- Carries one free wheel of a pool cleaner, and keeps it from coming off.
- Datum: the outer face of a plastic boss on the tub, distances along the axis.
- Inward: a 6.92 mm bore, 14 mm long. Behind it 5 mm are free, within reach of a tool from above.
- Outward: the wheel's plastic bush, bore 8.25 mm, must run between 0.3 and 16 mm from the datum. The wheel's own bore round it is 12 mm.
- A cap covers the end, 24 mm from the datum.
- Load: 27 N at 8 mm from the datum, when the cleaner is set down full of water.
- Sand and chlorinated water, no grease. 60,000 a year.

Chlorine and a bare running surface call for 316 stainless. At 60,000 a year a stepped pin with a head is work for a cold header; turning would cut most of a 14 mm bar to chips.

The journal is 8 mm across and 16.3 mm long, which gives the bush 0.6 mm of end play in all, so sand can wash out. The head, 14 mm across, is wider than the wheel's 12 mm bore, so the wheel stays on even if its bush breaks.

The seat steps down to 7 mm, and the shoulder sits on the boss. Bending there is 27 x 8 = 216 N mm on 34 mm³, about 6 MPa, so stiffness in the plastic matters more than the steel. A rolled knurl stops the pin from turning in the bore. Behind the wall a rolled groove, 6 mm across, takes a standard clip; the tip ends 2.8 mm past the wall.

The part in build123d (millimetres):

```python
"""Stub axle."""

from build123d import *

WALL = 3
WELL_Y = 108
WHEEL_Y = 112
AXLE_D = 8
AXLE_SEAT_D = 7
AXLE_BOSS_Y = 119
BUSH_Z = 7.3
BUSH_L = 15.7
AXLE_HEAD, AXLE_TIP, CLIP_D, CLIP_GROOVE = (7, 2), 2.7, 6, 0.75  # groove for a DIN 6799 clip
CLIP_Y = WELL_Y - WALL - 0.1
JOURNAL_L = WHEEL_Y + BUSH_Z + BUSH_L + 0.3 - AXLE_BOSS_Y


def turned(profile, mode=Mode.ADD):
    """An outline of (radius, z), revolved about z."""
    add(Solid.revolve(Face(Wire.make_polygon([(r, 0, z) for r, z in profile])), 360, Axis.Z), mode=mode)


r, seat, groove, (head, high) = AXLE_D / 2, AXLE_SEAT_D / 2, CLIP_Y - AXLE_BOSS_Y, AXLE_HEAD
with BuildPart() as axle:
    turned([(0, groove - AXLE_TIP), (seat - 0.5, groove - AXLE_TIP), (seat, groove - AXLE_TIP + 0.5), (seat, 0), (r, 0), (r, JOURNAL_L),
            (head, JOURNAL_L), (head, JOURNAL_L + high - 0.5), (head - 0.5, JOURNAL_L + high), (0, JOURNAL_L + high)])
    turned([(CLIP_D / 2, groove), (r, groove), (r, groove - CLIP_GROOVE), (CLIP_D / 2, groove - CLIP_GROOVE)], Mode.SUBTRACT)

result = axle.part
```
